Each of a centring gripper's three jaws, 120° apart, carries a customer's finger and is moved 6 mm inward and back by a sloping hook on the piston's wedge. Positions are for the open jaw: radius from the gripper's axis, height from the guide's floor.

- Guide in anodised aluminium: 16 mm wide and 8.8 mm high, under a 12 mm slot; it ends near radius 37. Inward it keeps its full width to radius 10.5, then closes in on 6 mm corners. Its floor is open to the hook's pocket up to radius 18.5, and to a swarf channel, 9.5 mm wide, from radius 24 outward; the jaw's sole must keep the two apart.
- Hook: T-shaped, 8 mm wide, ears 2.9 mm thick, web 3.8 mm. Its outer face passes radius 12.5 at height 12.7 and runs outward going down, 32.3° from the axis. It ends at radius 16. It is fitted from above while the jaw stands 3.4 mm further out, and then draws the jaw in.
- Cover overhead: underside at height 13, out to radius 13.
- Finger: seat at height 15; M4 screws at radii 23 and 36, with 6 mm sleeves 2.5 mm deep.
- Loads: 353 N radially at height 34; statically 1,100 N upward, 60 N m pitch, 40 N m roll and yaw.
- Grease for life, some swarf, up to 80 °C.
- 1,800 a year.

A jaw that slides on anodised aluminium for life needs a hard, smooth skin and a tough core. I mill it from 16MnCr5 flat bar, case-harden it 0.25 mm deep and grind the sliding faces.

The flanges are 15.92 mm wide, 0.08 mm under the guide. Their upper edges are chamfered to clear the slot's corners, and their roots are undercut so the wheel can run out.

The hook's slot is 8.3 mm wide and 3 mm deep, behind lips 2.5 mm thick. That leaves 1.35 mm of neck on each side. The nose is lowered to 11.3 mm, which opens the slot upward for the hook.

The inner M4 thread is blind, because a through thread would come within about 0.5 mm of the ramp. The pad is 20.6 mm long and leaves 0.8 mm outside each sleeve seat. I keep the pad out of the hardening so that these thin walls stay tough.

The model, in CadQuery:

```python
"""Jaw."""

import math
import cadquery as cq

STROKE = 6
TRAVEL = 9.5  # of the piston
RAMP = math.degrees(math.atan2(STROKE, TRAVEL))
PAD_TOP = 56.8
GUIDE_PLAY = 0.08  # of a jaw, in width and height; the coat takes 0.03, and jaws are sorted to their slots
LEAD_IN = 0.3
EDGE = 0.2  # broken edges
POINT = 0.18  # length of a 140 degree drill's point, in diameters
CORE = {2.5: 2.05, 3: 2.5, 4: 3.3, 5: 4.2}  # tap drills
PITCH = {2.5: 0.45, 3: 0.5, 4: 0.7, 5: 0.8}
SLOT_FLOOR = 41.8
GUIDE_W, GUIDE_H = 16, 8.8
CHANNEL_W = 9.5
NECK_W, JAW_END, PAD_L = 11, 39.8, 20.6
JAW_H = PAD_TOP - SLOT_FLOOR
JAW_STEP_H = 12.8
FINGER_X, FINGER_M = (23, 36), 4  # two ISO 4762 M4 hold each finger
SLEEVE_D, SLEEVE_DEPTH = 6, 2.5  # 6 H7 seats for the 6 f7 centring sleeves
FINGER_THREAD = 8.5  # from the pad
JAW_CHANNEL_H = 4.5
JAW_CHANNEL_START = 27
JAW_NOSE, NOSE_TOP, NOSE_END, NOSE_LEAD = 9.5, 11.3, 13, 0.4  # the lowered nose opens the hook slot upward
FLANGE_EDGE = 0.4  # chamfers that clear the corners of the T-slot
UNDERCUT_H, UNDERCUT_DEPTH = 1, 0.4  # run-out for the grinding wheel at the flanges' roots
UNDERCUT_START, UNDERCUT_END_R = 19, 8
FLANGE_START, FLANGE_TAPER, FLANGE_ROOT_R = 16.5, 30, 6  # the flanges lead into the T-slot on a taper
WEDGE_TOP = 54.5
HOOK_X, HOOK_W, HOOK_T, LIP_T = 12.5, 8, 3, 2.5  # HOOK_X: the ramp at the wedge's top
LIP_GAP = 4.3
HOOK_SIDE_PLAY = 0.3


def ramp_plane(z):
    """The hook's outer face in the frame of a jaw along +x, for a wedge whose top is at z: x runs down the ramp, z out of it."""
    sin, cos = math.sin(math.radians(RAMP)), math.cos(math.radians(RAMP))
    return cq.Plane(origin=(HOOK_X, 0, z), xDir=(sin, 0, -cos), normal=(cos, 0, sin))


def drill_depth(m, thread):
    """A blind thread is drilled three pitches deeper."""
    return thread + 3 * PITCH[m]


def drill_tip(m, thread):
    return drill_depth(m, thread) + POINT * CORE[m]


def blind_thread(m, thread):
    """The room of a tapped blind hole, from z = 0 downward."""
    deep = drill_depth(m, thread)
    return (
        cq.Workplane("XZ")
        .polyline([(0, 0), (m / 2, 0), (m / 2, -thread), (CORE[m] / 2, -thread), (CORE[m] / 2, -deep), (0, -drill_tip(m, thread))])
        .close()
        .revolve(360, (0, 0, 0), (0, 1, 0))
    )


def jaw_outline(stock=0.0):
    """The jaw from above; stock is what grinding takes off each flange."""
    neck, flange, taper = NECK_W / 2, (GUIDE_W - GUIDE_PLAY) / 2, math.tan(math.radians(FLANGE_TAPER))
    root = FLANGE_START - (flange - neck) / taper
    half = [(JAW_END, flange + stock), (FLANGE_START + stock / taper, flange + stock), (root, neck), (JAW_NOSE, neck)]
    points = half + [(x, -y) for x, y in reversed(half)]
    return cq.Sketch().polygon(points + points[:1]).vertices(">>X[1]").fillet(FLANGE_ROOT_R)


ramp = ramp_plane(WEDGE_TOP - SLOT_FLOOR)
sole, flange, flange_top = GUIDE_PLAY / 2, (GUIDE_W - GUIDE_PLAY) / 2, GUIDE_H - GUIDE_PLAY / 2

neck = (
    cq.Workplane("XZ")
    .polyline([
        (JAW_NOSE, sole), (JAW_END, sole), (JAW_END, JAW_H), (JAW_END - PAD_L, JAW_H), (JAW_END - PAD_L, JAW_STEP_H),
        (NOSE_END + NOSE_LEAD, JAW_STEP_H), (NOSE_END, JAW_STEP_H - NOSE_LEAD), (NOSE_END, NOSE_TOP), (JAW_NOSE, NOSE_TOP),
    ])
    .close()
    .extrude(NECK_W / 2, both=True)
)
jaw = (
    cq.Workplane("XY", origin=(0, 0, sole))
    .placeSketch(jaw_outline())
    .extrude(GUIDE_H - GUIDE_PLAY)
    .union(neck)
    .faces(">Z").edges().chamfer(EDGE)
    .faces("<Z").edges().chamfer(LEAD_IN)
)
channel = (
    cq.Workplane("XY")
    .center(JAW_CHANNEL_START + PAD_L / 2, 0)
    .slot2D(PAD_L, CHANNEL_W)
    .extrude(JAW_CHANNEL_H)
)
jaw = jaw.cut(channel)

# The flanges' upper edges are chamfered, and their roots undercut
flange_edges = (
    cq.Workplane("YZ")
    .pushPoints([(side * flange, flange_top) for side in (1, -1)])
    .polygon(4, 2 * FLANGE_EDGE)
    .extrude(JAW_END)
)
undercuts = (
    cq.Workplane("XY", origin=(0, 0, flange_top))
    .pushPoints([(JAW_END, side * (NECK_W / 2 - UNDERCUT_DEPTH + UNDERCUT_END_R)) for side in (1, -1)])
    .slot2D(2 * (JAW_END - UNDERCUT_START) + 2 * UNDERCUT_END_R, 2 * UNDERCUT_END_R)
    .extrude(UNDERCUT_H)
)
jaw = jaw.cut(flange_edges).cut(undercuts)

# The sloping T-slot, open at both ends
jaw = (
    jaw
    .cut(cq.Workplane(ramp).rect(3 * JAW_H, HOOK_W + HOOK_SIDE_PLAY).extrude(-HOOK_T))
    .cut(cq.Workplane(ramp).rect(3 * JAW_H, LIP_GAP).extrude(-JAW_H))
    .cut(cq.Workplane(ramp).workplane(offset=-HOOK_T - LIP_T).rect(3 * JAW_H, 2 * GUIDE_W).extrude(-JAW_H))
)

# Finger holes: the inner one blind, the outer one through to the channel
jaw = (
    jaw
    .cut(blind_thread(FINGER_M, FINGER_THREAD).translate((FINGER_X[0], 0, JAW_H)))
    .faces(">Z").workplane(origin=(0, 0, JAW_H))
    .pushPoints([(FINGER_X[1], 0)])
    .hole(FINGER_M, JAW_H)
    .pushPoints([(x, 0) for x in FINGER_X])
    .cskHole(SLEEVE_D, SLEEVE_D + 2 * EDGE, 90, depth=SLEEVE_DEPTH)
)

result = jaw
```
